A fairing is needed for the flat top of a drone's arm bracket, 4,000 a year, to shed rain and to support an antenna of up to 45 g. Taking x outward along the arm, y toward its folding side and z = 0 on the bracket's top, the antenna has a 32 mm base that must stand at z = 30 over an M6 thread at (−19, 2), and an M4 thread is free at (−109, −2). The bracket ends at x = 21 and spans y = −38 to 46, but a 7 mm chamfer along its edge at y = −38 ends the flat top at y = −31; a hinge lug 28 mm across stands up at (7, 46), and body covers border it at x = −119.6 and along a line from (−119, −23) to (−101, −38).

The load is small and the outline odd, which suits a PC-ABS moulding with 2.4 mm walls. Most of the cover is only 10 mm high. Its rim follows the neighbours: one corner is cut along the body cover, and another is cut back to clear the hinge lug by about 2 mm. Along y = −38 the rim overhangs the bracket's chamfer as an eave; the slit under it, about 3 mm at its narrowest, drains outward.

Under the antenna a round plinth tapers from 50 to 35 mm across, so the 32 mm base is fully backed. Inside it a hollow column, 11 mm across at its foot, runs from the bracket up to the seat. When the antenna's stud is tightened, the force goes down this column, and the thin shell is not bent.

The antenna thus holds the outer end, and one M4 screw in a sunk well holds the inner end. The well's boss also stands on the bracket.

CAD program (build123d, mm):

```python
"""Bracket cover right."""

import math
from functools import cache
from build123d import *

ROTOR_X = 740
ARM_ANGLE = 49.5
ARM_LENGTH = 735
WALL, DRAFT = 2.4, 1  # of the mouldings
CLEAR = {3: 3.4, 4: 4.5, 5: 5.5, 6: 6.6, 8: 9}
HINGE_Y = 46
BRACKET_END = 21
BRACKET_WEB_Y = -38
SEAM_X, COVER_H, COVER_SCREW = -119, 10, (-109, -2)
ANTENNA_AT, PLINTH = (-19, 2), [(25, 0), (24, 19), (19, 21), (17.5, 30)]
ANTENNA_SEAT = 30
STUD_D = 6
SIDE_HUMP_X = 168


def sin(angle):
    return math.sin(math.radians(angle))


def cos(angle):
    return math.cos(math.radians(angle))


def tan(angle):
    return math.tan(math.radians(angle))


def inset(points, by):
    """The polygon with each side moved inward."""
    ps = [Vector(p) for p in points]
    turn = math.copysign(1, sum(a.cross(b).Z for a, b in zip(ps, ps[1:] + ps[:1])))
    normals = [Vector(0, 0, turn).cross((b - a).normalized()) for a, b in zip(ps, ps[1:] + ps[:1])]
    moved = [p + (m + n) * (by / (1 + m.dot(n))) for p, m, n in zip(ps, normals[-1:] + normals, normals)]
    return [(p.X, p.Y) for p in moved]


def outline(points, radius=0, plane=Plane.XY):
    """A polygon on a plane, its corners rounded by one radius, or by one each."""
    ps, corners, edges = [Vector(p) for p in points], [], []
    radii = radius if isinstance(radius, (list, tuple)) else [radius] * len(ps)
    for before, p, after, r in zip(ps[-1:] + ps, ps, ps[1:] + ps[:1], radii):
        a, b = (before - p).normalized(), (after - p).normalized()
        half = a.get_angle(b) / 2
        corners.append((p + a * (r / tan(half)), p + (a + b).normalized() * (r / sin(half) - r), p + b * (r / tan(half))) if r else (p, p, p))
    for (start, middle, end), following, r in zip(corners, corners[1:] + corners[:1], radii):
        edges += [Edge.make_three_point_arc(start, middle, end)] if r else []
        edges.append(Edge.make_line(end, following[0]))
    return plane.location * Face(Wire(edges))


def stack(levels, radius=0, plane=Plane.XY):
    """A ruled loft through outlines, each given as (height, points); its flat sides are true planes."""
    loft = Solid.make_loft([outline(points, radius, plane.offset(z)).outer_wire() for z, points in levels], ruled=True)
    return Solid(Shell([Face(side.outer_wire()) if side.is_planar else side for side in loft.faces()]))


def room(levels, wall=WALL, radius=0, plane=Plane.XY):
    """The hollow of a cup whose outside is stack(levels), open at the first level."""
    way = math.copysign(1, levels[-1][0] - levels[0][0])
    drops = [0, *[0.4 * wall] * (len(levels) - 2), wall]
    radius = [r and max(r - wall, 0.8) for r in radius] if isinstance(radius, list) else radius and max(radius - wall, 0.8)
    return stack([(z - way * drop, inset(points, wall)) for (z, points), drop in zip(levels, drops)], radius, plane)


def turned(profile, at=(0, 0, 0)):
    """A solid of revolution about z from (radius, z) points."""
    return Pos(*at) * Solid.revolve(outline(profile, 0, Plane.XZ), 360, Axis.Z)


def pin(d, z0, z1, at=(0, 0), draft=0):
    """A round from z0, where it is d across, to z1."""
    return turned([(0, z0), (d / 2, z0), (d / 2 - abs(z1 - z0) * tan(draft), z1), (0, z1)], (*at, 0))


def cut(*solids):
    add(list(solids), mode=Mode.SUBTRACT)


def screw_well(at, seat, top, d=9, hole=CLEAR[4], wall=2):
    """A sunk screw boss of a cover that lies on z = seat: the boss, and what is cut from it."""
    return pin(d + 2 * wall, seat, top, at, -DRAFT), [pin(d, seat + WALL, top + 1, at, -DRAFT), pin(hole, seat, seat + WALL, at)]


ROOT_X = ROTOR_X - ARM_LENGTH * cos(ARM_ANGLE)


@cache
def make_bracket_cover_right():
    """Fairing on the bracket's top, with the antenna's plinth."""
    end, y0, y1 = BRACKET_END - 1, BRACKET_WEB_Y, HINGE_Y
    at_beam = lambda y: (SIDE_HUMP_X + 1 - ROOT_X - y * sin(ARM_ANGLE)) / cos(ARM_ANGLE)
    knee = (SIDE_HUMP_X + 1 - ROOT_X - SEAM_X * cos(ARM_ANGLE)) / sin(ARM_ANGLE)
    rim = [(SEAM_X, knee), (at_beam(y0), y0), (end, y0), (end, 25), (-2, 29.5), (-12, y1), (SEAM_X, y1)]
    top = [(SEAM_X + 0.5, knee + 0.5), (at_beam(y0 + 11) + 1, y0 + 11), (end - 1, y0 + 11), (end - 1, 24), (-3, 28), (-9.5, y1 - 10), (SEAM_X + 0.5, y1 - 10)]
    levels = [(0, rim), (3, inset(rim, 0.1)), (COVER_H, top)]
    boss, well = screw_well(COVER_SCREW, 0, COVER_H - 1)
    with BuildPart() as cover:
        add(stack(levels))
        add(turned([(0, 0), *PLINTH, (0, ANTENNA_SEAT)], (*ANTENNA_AT, 0)))
        cut(room(levels), turned([(0, 0), *((r - WALL, z and z - WALL * 0.8) for r, z in PLINTH[:-1]), (PLINTH[-1][0] - WALL, ANTENNA_SEAT - WALL), (0, ANTENNA_SEAT - WALL)], (*ANTENNA_AT, 0)))
        add([boss, pin(STUD_D + 5, 0, ANTENNA_SEAT - 1, ANTENNA_AT, -0.6)])
        cut(*well, pin(STUD_D + 0.4, 0, ANTENNA_SEAT, ANTENNA_AT, -0.6))
    return cover.part


result = make_bracket_cover_right()
```
